A block-built toy deer needs a snout between its neck and its head. The piece is a block itself, which a child of three presses on and pulls off.

The datum is the middle of the neck's top face; -x points forward.
- The neck is 39.8 square and has four studs 10 across and 4.5 high, at x and y = ±10.
- The head, also 39.8 square, sits 20 higher and needs four equal studs at the same places. Axles 6 across, with four arms 2.8 wide, also plug into these, and one may turn in the middle between them.
- The snout must show clearly in front of the neck, and slope down from the head's front face.
- In other builds it also sits on six studs, with two more at x = -30.
- No sharp edges; indoor use.
- 50,000 a year.

I take a block of three by two studs, 59.8 x 39.8 x 20, and set it so that 20 mm stands out in front of the neck. From the head's front face its top falls to a lip 4 high. Under that slope there is still room for a 4.5 stud, so the block also sits on six.

It is moulded in ABS. The core follows the slope at 1.8 below it, which keeps the roof even where a flat core would leave a thick wedge to sink. Walls are 1.5.

Two tubes and the wall ribs grip the studs below by 0.02. Four studs with cross bores carry the head, and a hole of 6.4 between them lets an axle turn. The upper edges are rounded by 0.5, so that none of them is sharp.

CAD program (CadQuery, mm):

```python
"""Muzzle. The origin is the middle of its underside, 10 in front of the middle of the neck's top face; -x points forward."""

import math
import cadquery as cq

PITCH = 20  # stud to stud, and the height of a brick
HALF = PITCH / 2
PLAY = 0.2  # a brick is so much smaller than its place on the grid
CORNER = HALF - PLAY / 2
WALL = 1.5
ROOF = 1.8
EDGE = 0.5
DRAFT = 0.7
SLOPE = math.tan(math.radians(DRAFT))
STUD_D = 10
STUD_H = 4.5
STUD_EDGE = 0.4
RIB_GRIP = 0.02  # each rib and tube presses so far into a stud: some 12 N for a 2 x 2 brick, from moulds held to 0.02
LEAD_IN = 0.3
SET_BACK = 0.5  # ribs and tubes end so far inside the rim
RIB = 1.2
GRIP_RIB = 1.5
TUBE_D = PITCH * math.sqrt(2) - STUD_D  # between four studs
HOLE_D = 6.4  # an axle turns in it
AXLE_D = 6
AXLE_ARM = 2.8
AXLE_PLAY = 0.05  # an axle's shank is free in the cross bores; only the sprung prongs at its ends grip, with some 7 N
CROSS_D = AXLE_D + AXLE_PLAY
CROSS_FILLET = 0.5
MUZZLE_LIP = 4


def block(nx, ny, height, inset=0.0):
    """The drafted body of a block, or with an inset the room inside it."""
    long, wide = nx * PITCH - PLAY - 2 * inset, ny * PITCH - PLAY - 2 * inset
    plan = cq.Sketch().rect(long, wide).vertices().fillet(CORNER - inset)
    return cq.Workplane().placeSketch(plan).extrude(height, taper=DRAFT)


def cross_bore(depth, d=CROSS_D, arm=AXLE_ARM + AXLE_PLAY):
    """A cross bore from z = 0 downward."""
    return (
        cq.Workplane().rect(2 * d, arm).extrude(-depth)
        .union(cq.Workplane().rect(arm, 2 * d).extrude(-depth))
        .edges("|Z")
        .edges(cq.selectors.BoxSelector((-arm, -arm, -depth), (arm, arm, 0)))
        .fillet(CROSS_FILLET)
        .intersect(cq.Workplane().circle(d / 2).extrude(-depth))
    )


def grip_tube(d, depth):
    """The tube under a block that stands between the studs below; the block's rim is at z = 0."""
    outer, inner = d / 2 + RIB_GRIP + (SET_BACK + LEAD_IN) * SLOPE, d / 2 - RIB
    return (
        cq.Workplane("XZ")
        .polyline([(inner, SET_BACK), (outer - LEAD_IN / 2, SET_BACK), (outer, SET_BACK + LEAD_IN),
                   (d / 2 + RIB_GRIP + depth * SLOPE, depth), (inner - (depth - SET_BACK) * SLOPE, depth)])
        .close()
        .revolve(360, (0, 0, 0), (0, 1, 0))
    )


def grip_rib(depth, reach=CORNER - WALL / 2):
    """The rib between a wall and a stud that stands at the origin."""
    nose = STUD_D / 2 - RIB_GRIP - (SET_BACK + LEAD_IN) * SLOPE
    thick = GRIP_RIB / 2 + (depth - SET_BACK) * SLOPE
    side = (
        cq.Workplane("XZ")
        .polyline([(nose + LEAD_IN, SET_BACK), (reach, SET_BACK), (reach, depth),
                   (STUD_D / 2 - RIB_GRIP - depth * SLOPE, depth), (nose, SET_BACK + LEAD_IN)])
        .close()
        .extrude(thick + 1, both=True)
    )
    front = (
        cq.Workplane("YZ")
        .polyline([(-GRIP_RIB / 2, SET_BACK), (GRIP_RIB / 2, SET_BACK), (thick, depth), (-thick, depth)])
        .close()
        .extrude(PITCH)
    )
    return side.intersect(front)


def rib_places(nx, ny):
    """One rib from each outer stud to each wall beside it, as x, y and angle."""
    x, y = (nx - 1) * HALF, (ny - 1) * HALF
    return ([(side * x, j * PITCH - y, 90 - 90 * side) for side in (1, -1) for j in range(ny)]
            + [(i * PITCH - x, side * y, 90 * side) for side in (1, -1) for i in range(nx)])


def above_slope(below=0.0):
    """All that lies above the sloping face, or above a plane so far under it."""
    slope = cq.Plane(origin=(-HALF, 0, PITCH), xDir=(0, 1, 0), normal=(MUZZLE_LIP - PITCH, 0, PITCH))
    return cq.Workplane(slope).workplane(offset=-below).rect(4 * PITCH, 4 * PITCH).extrude(2 * PITCH)


depth = PITCH - ROOF
room = block(3, 2, depth, WALL).cut(above_slope(ROOF))
tube = grip_tube(TUBE_D, depth)
for x in (-HALF, HALF):
    room = room.cut(tube.translate((x, 0, 0)))
rib = grip_rib(depth)
for x, y, angle in rib_places(3, 2):
    room = room.cut(rib.rotate((0, 0, 0), (0, 0, 1), angle).translate((x, y, 0)))

studs = (
    cq.Workplane(origin=(HALF, 0, PITCH))
    .rarray(PITCH, PITCH, 2, 2)
    .circle(STUD_D / 2)
    .extrude(STUD_H, taper=DRAFT)
    .faces(">Z")
    .edges()
    .fillet(STUD_EDGE)
)
part = (
    block(3, 2, PITCH)
    .cut(above_slope())
    .faces()
    .filter(lambda f: f.normalAt().z > 0.5)
    .edges()
    .fillet(EDGE)
    .cut(room)
    .cut(cq.Workplane(origin=(HALF, 0, PITCH)).circle(HOLE_D / 2).extrude(-(ROOF + 1)))
    .union(studs)
)
bore = cross_bore(STUD_H + ROOF)
for x in (0, PITCH):
    for y in (-HALF, HALF):
        part = part.cut(bore.translate((x, y, PITCH + STUD_H)))

result = part
```
